- Body of a robot's middle wrist joint. Datum: joint axis z, crossed by the port axis x.
- From below: a gear unit, 70 mm across, against z = −22.5, with eight M3 on a 64 mm circle. Also a seal 23 × 3 mm, and a 70 mm acetal ring at z = −45.
- From above: a bearing 26 × 5 mm at z = −17 on a 1 mm spring, and a motor stator 50 × 8 mm at z = −11 whose coils stand out 4 mm at each end. An end shield sits at z = 5, with three M3 on a 59 mm circle.
- Cap: closes a rim 77 mm across, on a plane through z = 24 that rises 23° toward the port.
- Port: the previous joint's 67 mm spigot ends at x = 73.3, with eight radial M3 threads at x = 76.95. A 76 mm rubber ring presses on a shoulder at x = 73.6.
- Wires pass from port to cap.
- Load: 35 N m. IP54. 6,000 a year.

Three directions of access and many inner pockets suit a die with cores from below, above and the port, so this is an A380 casting. At 6,000 a year, milling these rooms from solid would cost far more.

Barrel and neck are 77 and 76 mm across and blend with a 6 mm radius. The barrel's wall is 3 to 4 mm thick and the neck's 6 to 7 mm. All cored faces have draft, and the precise seats are cast with stock and machined.

One web across the barrel carries the gear on one side and the bearing hub and stator sleeve on the other. Three pillars beside the sleeve take the studs that hold the end shield.

The neck is cored out from the port, with three short ribs left on each side. A window of 14 × 26 mm leads the wires up to the cap.

The port ends in a sleeve over the spigot. Eight countersunk M3 hold it, and at 35 N m each carries 35 / 0.0335 / 8 = 131 N. Their heads lie under the rubber ring.

The model, in FreeCAD:

```python
"""Long neck housing."""

import FreeCAD as App
import Part
from FreeCAD import Vector
from math import cos, radians, sin, tan

WRIST_1 = 126.3
WRIST_2 = 99.7
EDGE = 0.3
STOCK, DRAFT, ROOM_DRAFT = 0.5, 2, 1.1  # die castings
PITCH = {2: 0.4, 2.5: 0.45, 3: 0.5, 4: 0.7, 5: 0.8, 6: 1, 8: 1.25}
CLEAR = {2: 2.2, 3: 3.4, 4: 4.5, 5: 5.3, 6: 6.6, 8: 8.5}
DRILL_POINT = 118
RING_WALL = 1.3
SPIGOT_R = 33.5
SLEEVE = 6.7
SLEEVE_SEAT = 0.3
WRIST_SCREWS = 8
SINK_D = 6.5
RIM_SLOPE = 23


class SMALL:
    r, ring_r, shoulder, neck, blend = 38.5, 38, -45.7, 47, 6
    rim = 24
    pillar_r, pillars = 29.5, (60, 180, 300)
    # the inside of the joint
    room_r, seat, web, floor, deck, window = 34.8, -22.5, -19, -17.5, 5, (14, 26, 9)
    gear_r, gear_pcd, screws, m = 35, 64, 8, 3
    shaft_r, bearing_r, bearing_w, seal_r, seal_w = 8.5, 13, 5, 11.5, 3
    stator_r, stator_rim, gap_r, motor_z = 25, 1.6, 17.5, -11


LONG_NECK = SMALL.neck + WRIST_1 - WRIST_2
PILLAR = 6
SLEEVE_WALL = 3.2
HUB_WALL = 3
SEAL_WEB = 1.5
PRELOAD = 1
WEAR_FLANGE = 0.7

s = SMALL
neck = LONG_NECK
s.face = s.shoulder + WEAR_FLANGE
s.bearing_floor = s.seat + s.seal_w + SEAL_WEB
s.lower_bearing = s.bearing_floor + PRELOAD


def turned(corners):
    """A solid turned about Z from its (r, z) profile."""
    points = [Vector(r, 0, z) for r, z in corners]
    face = Part.Face(Part.makePolygon(points + points[:1]))
    return face.revolve(Vector(0, 0, 0), Vector(0, 0, 1), 360)


def lean(depth, angle=DRAFT):
    return depth * tan(radians(angle))


def around(count, first=0):
    return [first + 360 * k / count for k in range(count)]


def turn(axis, angle):
    return App.Placement(Vector(0, 0, 0), App.Rotation(axis, angle))


def placed(shape, at):
    return shape.transformed(at.toMatrix())


def upward(r, angles, z):
    return [turn(Vector(0, 0, 1), a) * App.Placement(Vector(r, 0, z), App.Rotation()) for a in angles]


def downward(r, angles, z):
    return [at * turn(Vector(1, 0, 0), 180) for at in upward(r, angles, z)]


def outward(r, angles, z):
    return [at * turn(Vector(0, 1, 0), 90) for at in upward(r, angles, z)]


def point_of(d):
    return d / 2 / tan(radians(DRILL_POINT / 2))


def drill_depth(m, depth):
    return depth + 2 * PITCH[m]


def tapped(m, depth):
    """A blind thread down from the origin, with its tap drill."""
    core, deep = (m - PITCH[m]) / 2, drill_depth(m, depth)
    return turned([(0, 0), (m / 2, 0), (m / 2, -depth), (core, -depth), (core, -deep), (0, -deep - point_of(2 * core))])


def countersunk(depth):
    """The hole for a countersunk M3, down from the origin."""
    r = CLEAR[3] / 2
    return turned([(0, 0.2), (SINK_D / 2 + 0.2, 0.2), (r, r - SINK_D / 2), (r, -depth), (0, -depth)])


def rectangle(length, width, z, corner, x):
    """A rectangular wire at height z, with rounded corners if corner is not 0."""
    a, b = length / 2 - corner, width / 2 - corner
    centres = [(x + a, b), (x - a, b), (x - a, -b), (x + a, -b)]
    if not corner:
        points = [Vector(cx, cy, z) for cx, cy in centres]
        return Part.makePolygon(points + points[:1])
    arcs = []
    for k, (cx, cy) in enumerate(centres):
        angles = [radians(90 * k + t) for t in (0, 45, 90)]
        arcs.append([Vector(cx + corner * cos(t), cy + corner * sin(t), z) for t in angles])
    edges = []
    for k, arc in enumerate(arcs):
        edges.append(Part.Arc(*arc).toShape())
        edges.append(Part.LineSegment(arc[2], arcs[(k + 1) % 4][0]).toShape())
    return Part.Wire(edges)


def block(length, width, z0, z1, angle=DRAFT, corner=0.0, x=0.0):
    """A drafted block that has its size at z0 and narrows toward z1."""
    inset = lean(abs(z1 - z0), angle)
    return Part.makeLoft([
        rectangle(length, width, z0, corner, x),
        rectangle(length - 2 * inset, width - 2 * inset, z1, corner - inset if corner else 0, x)], True, True)


PORT = turn(Vector(0, 1, 0), 90)
SLEEVE_R = SMALL.ring_r - RING_WALL
WRIST_ANGLES = around(WRIST_SCREWS, 180 / WRIST_SCREWS)


def barrel(r):
    """A long upright cylinder with its seam away from the port."""
    cylinder = Part.makeCylinder(r, 4 * s.r, Vector(0, 0, -2 * s.r))
    return cylinder.rotated(Vector(0, 0, 0), Vector(0, 0, 1), 180)


def housing_skin(s, neck):
    """Barrel and neck with their blend."""
    skin = barrel(s.r).fuse(placed(Part.makeCylinder(s.ring_r, 3 * s.r), PORT))
    skin = skin.makeFillet(s.blend, [e for e in skin.Edges if isinstance(e.Curve, Part.BSplineCurve)])
    # the sloped rim, the gear face and the port face
    back = -2 * s.r
    outline = [(back, s.face), (neck, s.face), (neck, s.rim + lean(neck, RIM_SLOPE)), (back, s.rim + lean(back, RIM_SLOPE))]
    points = [Vector(x, -2 * s.r, z) for x, z in outline]
    return skin.common(Part.Face(Part.makePolygon(points + points[:1])).extrude(Vector(0, 4 * s.r, 0)))


def motor_room(s):
    """The cored room under the cap: bearing hub, stator sleeve, and the pockets between the pillars."""
    top, deck, hub = 2 * s.r, s.deck + STOCK, s.lower_bearing + s.bearing_w
    stator, shelf = s.stator_r - EDGE, s.stator_r - s.stator_rim + 0.7
    sleeve = s.stator_r + SLEEVE_WALL
    hub_root = s.bearing_r + HUB_WALL + lean(hub - s.web, 3)
    shelf_root = shelf - lean(s.motor_z - s.web)
    sleeve_root = sleeve + lean(deck - s.floor)
    wall_root = s.room_r + lean(s.floor, ROOM_DRAFT)
    room = turned([
        (0, hub), (s.bearing_r + HUB_WALL, hub), (hub_root, s.web),
        (shelf_root, s.web), (shelf, s.motor_z + STOCK), (stator - lean(deck - s.motor_z, 1.5), s.motor_z + STOCK), (stator, deck),
        (sleeve, deck), (sleeve_root, s.floor), (wall_root, s.floor),
        (s.room_r + lean(top, ROOM_DRAFT), top), (0, top)])
    for r, z, radius in ((hub_root, s.web, 1), (shelf_root, s.web, 1), (sleeve_root, s.floor, 0.8), (wall_root, s.floor, 0.4)):
        room = room.makeFillet(radius, [
            e for e in room.Edges
            if isinstance(e.Curve, Part.Circle) and abs(e.Curve.Radius - r) < 0.01 and abs(e.Curve.Center.z - z) < 0.01])
    root = PILLAR / 2 + lean(deck - s.floor + 1, ROOM_DRAFT)
    outline = [(-root, s.floor - 1), (root, s.floor - 1), (PILLAR / 2, deck), (-PILLAR / 2, deck)]
    points = [Vector(0, y, z) for y, z in outline]
    rib = Part.Face(Part.makePolygon(points + points[:1])).extrude(Vector(s.r - sleeve, 0, 0))
    for at in upward(sleeve - 1.5, s.pillars, 0):
        room = room.cut(placed(rib, at))
    return room


def port_room(s, neck):
    """The ribbed pocket in the port."""
    end, pocket = neck + SLEEVE + STOCK, SPIGOT_R - 1.2
    room = placed(Part.makeCone(pocket - lean(end, 1.5), pocket, end), PORT)
    for a in (60, 90, 120):
        room = room.cut(placed(block(2 * pocket + 6, 6, 0, s.r - 3, 1.8), PORT * turn(Vector(0, 0, 1), a)))
    return room.cut(barrel(s.r - 0.3))


def port_window(s):
    """The window for the wires."""
    wide, high, middle = s.window
    return placed(block(high, wide, s.r + 1, s.room_r - 2, 3, 4, -middle), PORT)


def gear_thread(s):
    return s.floor - s.seat + 2


POST_THREAD = 5.5


def housing_seats(s):
    """Gear seat, seal seat, shaft hole and bearing seat."""
    hole, hub = s.shaft_r + 2, s.lower_bearing + s.bearing_w
    return turned([
        (0, s.face - 1), (s.gear_r + EDGE, s.face - 1), (s.gear_r + EDGE, s.face), (s.gear_r, s.face + EDGE), (s.gear_r, s.seat),
        (s.seal_r + EDGE, s.seat), (s.seal_r, s.seat + EDGE), (s.seal_r, s.seat + s.seal_w), (hole, s.seat + s.seal_w), (hole, s.bearing_floor),
        (s.bearing_r, s.bearing_floor), (s.bearing_r, hub - EDGE), (s.bearing_r + 2 * EDGE, hub + EDGE), (0, s.deck)])


def stator_seat(s):
    """The stator's shelf and bore, and the tops of the pillars."""
    return turned([
        (s.stator_r - s.stator_rim, s.motor_z), (s.stator_r, s.motor_z), (s.stator_r, s.deck - EDGE), (s.stator_r + EDGE, s.deck),
        (s.room_r - 0.2, s.deck), (s.room_r - 0.2, s.deck + 1), (s.gap_r, s.deck + 1)])


def sleeve_bore(neck):
    """The bore of the port's sleeve, down to its seat."""
    end = neck + SLEEVE
    return placed(turned([
        (0, neck - SLEEVE_SEAT), (SPIGOT_R, neck - SLEEVE_SEAT), (SPIGOT_R, end - EDGE), (SPIGOT_R + EDGE, end),
        (SPIGOT_R + EDGE, end + 1), (0, end + 1)]), PORT)


sleeve = Part.makeCylinder(SLEEVE_R, SLEEVE, Vector(0, 0, neck))
part = housing_skin(s, neck).fuse(placed(sleeve, PORT))
for room in (motor_room(s), port_room(s, neck), port_window(s), housing_seats(s), stator_seat(s), sleeve_bore(neck)):
    part = part.cut(room)

for at in downward(s.gear_pcd / 2, around(s.screws), s.seat):
    part = part.cut(placed(tapped(s.m, gear_thread(s)), at))
for at in upward(s.pillar_r, s.pillars, s.deck):
    part = part.cut(placed(tapped(3, POST_THREAD), at))
for at in outward(SLEEVE_R, WRIST_ANGLES, neck + SLEEVE / 2):
    part = part.cut(placed(countersunk(5), PORT * at))

result = part.removeSplitter()
Part.show(result)
```
